60 a year of the control panel on top of a robot's front housing. Positions run across the robot from its centreline, positive to the left.

The housing's top cover is 2 mm steel with a window, 44 mm wide, from -134 to 290. Your part covers that window and carries seven standard 22 mm devices, which need 22.3 mm holes and clamp with nuts 31 mm across corners. The nuts must fit inside the window.

From the left: two antennas with 30 mm heads, a selector, two capped service sockets and a push button, all with 26 mm heads. Last comes the emergency stop, at -110. Its guard has a flat base, 83 mm along the travel and 62 across the robot.

Gloved hands use it, and people hit the stop hard. Drips and dust fall on it.

The plate closes a long window and gives the devices a flat face. I use 1.5 mm 5052 aluminium, laser cut and powder coated grey, so the controls stand out from the cover. It is bonded to the cover, so no screws take room between the devices.

At 72 mm wide it overlaps the window by 14 mm on each side, and by 15 mm at both ends, from -149 to 305. That is the bonding area and keeps drips out.

All seven holes are in one line, 62.5 mm apart, from the stop at -110 to the outer antenna at 265. The 26 mm heads then have 36.5 mm between them for a gloved finger, and the stop's guard keeps 18.5 mm from the push button. The guard's 83 mm base reaches past the 44 mm window on both sides, so a blow on the stop goes into the steel cover and not only into the thin plate.

CAD program (CadQuery, mm):

```python
"""Front button plate."""

import cadquery as cq

BUTTON_PLATE_W = 72
BUTTON_PLATE_Y = (-149, 305)
BUTTON_PLATE_T = 1.5
BUTTON_HOLE = 22.3
STOP_BUTTON_Y = -110
FRONT_BUTTONS = [(name, 265 - 62.5 * k) for k, name in enumerate(("Antenna base", "Antenna base", "Selector switch", "Service port", "Service port", "Push button"))]


def button_plate(buttons):
    y0, y1 = BUTTON_PLATE_Y
    return (
        cq.Workplane("XY")
        .center(0, (y0 + y1) / 2)
        .rect(BUTTON_PLATE_W, y1 - y0)
        .extrude(BUTTON_PLATE_T)
        .edges("|Z")
        .fillet(3)
        .faces(">Z")
        .workplane(origin=(0, 0, BUTTON_PLATE_T))
        .pushPoints([(0, STOP_BUTTON_Y), *[(0, y) for _, y in buttons]])
        .hole(BUTTON_HOLE)
    )


result = button_plate(FRONT_BUTTONS)
```
